A sewer robot drives both its axles from one motor. A straight row of five equal idler gears carries the drive from one axle to the other.

- The axles are 380 mm apart. Each carries a 30-tooth spur gear, module 2, 20° pressure angle.
- Each idler turns on a fixed 12 mm pin, in a flanged bronze bush 16 mm outside and 12 mm long, pressed into the gear.
- The housing wall, behind the bush flange, and a clip on the pin hold the gear endways, 13.2 mm apart. The flange is 22 mm across and 0.9 mm thick, which leaves 0.3 mm of end play beside a 12 mm gear.
- Worst load: 60 N m passed on to one axle, in either direction.
- The gears run in grease in a closed housing, at up to 24 rpm.
- 200 gears a year.

The row fixes the tooth count. Two end meshes and four between idlers give 2(30 + z) + 4 × 2z = 380 mm, so z = 32, with a 68 mm tip circle.

60 N m on the axle gear's 30 mm pitch radius is 2,000 N at the teeth. With a 12 mm face, as long as the bush, root bending is about 2,000 / (12 × 2 × 0.36) = 230 MPa. Each idler tooth is loaded on both flanks in turn, so I choose 16MnCr5, hobbed and case-hardened, for a hard flank on a tough core.

Each tooth is thinned by 0.16 mm. Six meshes in a row then turn freely despite small errors in the pin positions.

The blank is a plain disc with a 16 mm bore for the bush and a 0.5 mm chamfer at one mouth. It needs no hub or keyway, since an idler passes no torque to its pin. Both faces stay flat, which lets blanks be stacked for hobbing.

The model, in CadQuery:

```python
"""Idler gear."""

from math import acos, cos, degrees, pi, radians, sin, tan
import cadquery as cq

BACKLASH = 0.08  # taken off each tooth, in modules
TRAIN_M = 2
IDLER_TEETH = 32
TRAIN_WIDTH = 12
IDLER_BORE = 16
LEAD = 0.5


def polar(r, angle):
    return r * cos(radians(angle)), r * sin(radians(angle))


def flank_angle(m, teeth, r, shift=0, backlash=BACKLASH):
    """Half the angle that an involute tooth takes at radius r."""
    pressure, base = radians(20), m * teeth / 2 * cos(radians(20))
    here = acos(base / max(r, base))
    return (pi / 2 + 2 * shift * tan(pressure) - backlash) / teeth + tan(pressure) - pressure - tan(here) + here


def toothed(m, teeth, shift=0, backlash=BACKLASH):
    """The outline of a spur gear, with a tooth on +x."""
    tip, root = m * (teeth / 2 + 1 + shift), m * (teeth / 2 - 1.25 + shift)
    start = max(m * teeth / 2 * cos(radians(20)), root + 0.3 * m)
    flank = [(root, flank_angle(m, teeth, start, shift, backlash) + 0.25 * m / root)]
    flank += [(r, flank_angle(m, teeth, r, shift, backlash)) for r in (start + (tip - start) * k / 4 for k in range(5))]
    gear = cq.Workplane("XY").moveTo(*polar(root, -degrees(flank[0][1])))
    for k in range(teeth):
        mid, step = 360 * k / teeth, 360 / teeth
        rising, falling = ([polar(r, mid + side * degrees(a)) for r, a in flank] for side in (-1, 1))
        gear = (
            gear.spline(rising[1:], includeCurrent=True)
            .threePointArc(polar(tip, mid), falling[-1])
            .spline(falling[-2::-1], includeCurrent=True)
            .threePointArc(polar(root, mid + step / 2), polar(root, mid + step - degrees(flank[0][1])))
        )
    return gear.close()


result = (
    toothed(TRAIN_M, IDLER_TEETH)
    .extrude(TRAIN_WIDTH)
    .faces(">Z")
    .workplane(origin=(0, 0, TRAIN_WIDTH))
    .cskHole(IDLER_BORE, IDLER_BORE + 2 * LEAD, 90)
)
```
